Join a plastic fan wheel to its motor so that the motor can still be taken off. The datum is the wheel's end face, and distances run outward along the axis.

The wheel, about 0.5 kg and 602 mm long, runs in a bearing at its far end and is moulded round our part at this one: a boss of 25 mm diameter reaches 9 mm inward from the face. The motor shaft is 8 mm, with a flat 3.5 mm from its axis, and runs from 4.6 mm inside the face out to the motor's nose at 24 mm. A fixed steel plate fills the space from 5 to 6 mm, with an opening of 26 mm round the axis. The motor gives 15 W at 1,300 rpm. The wheel must run true, in damp air, for years. Yearly number: 200,000.

15 W at 1,300 rpm is 0.11 N·m, a small torque; the real risk is a joint that works loose. A screw clamped in plastic would creep, so the shaft is held in metal. Aluminium 6061-T6 turns quickly from bar and doesn't rust.

The hub is 20 mm across and 24 long. Nine millimetres lie in the wheel's boss, where a knurl gives the plastic its grip and 2.5 mm of wall remains round it. A smooth end could turn or slide in the plastic, so the first 7 mm are turned slightly under size and rolled with a diamond knurl of 0.8 mm pitch, which raises them to no more than 20 mm across. The model gives the knurl as a note, not as a shape. The last 2 mm before the wheel's face stay plain, so that no groove leads plastic out to where the mould closes on the smooth hub, just outside the face. Fifteen stand outside and end 9 mm short of the motor. The reamed 8 mm bore runs right through and holds 19.6 mm of shaft, which together with the far bearing keeps the wheel true.

An M4 set screw bears on the flat. Its hole is 8 mm outside the wheel's face, just beyond the steel plate, and the 6 mm wall gives it enough thread to sink below the surface. A dry thread lock, applied to the screw beforehand, keeps it from working loose and still lets it be undone. Chamfers of 0.4 mm lead the shaft in.

The model, in FreeCAD:

```python
"""Fan hub. z = 0 is its inner end, 9 mm inside the wheel's end face; the motor lies toward -z.

Knurl, specified here and not modelled: diamond, 0.8 mm pitch, rolled from z = 0 to -7, at most 20 mm across when finished. The rest stays plain.
"""

import FreeCAD as App
import Part
from FreeCAD import Vector

HUB_D = 20
HUB_LENGTH = 24
HUB_CHAMFER = 0.4
SET_SCREW_AT = 17
SHAFT_D = 8

end = Vector(0, 0, -HUB_LENGTH)
hub = Part.makeCylinder(HUB_D / 2, HUB_LENGTH, end).cut(
    Part.makeCylinder(SHAFT_D / 2, HUB_LENGTH, end)
)
rims = [e for e in hub.Edges if isinstance(e.Curve, Part.Circle)]
hub = hub.makeChamfer(HUB_CHAMFER, rims)

set_screw = Part.makeCylinder(4 / 2, HUB_D, Vector(0, 0, -SET_SCREW_AT), Vector(1, 0, 0))

result = hub.cut(set_screw)
Part.show(result)
```
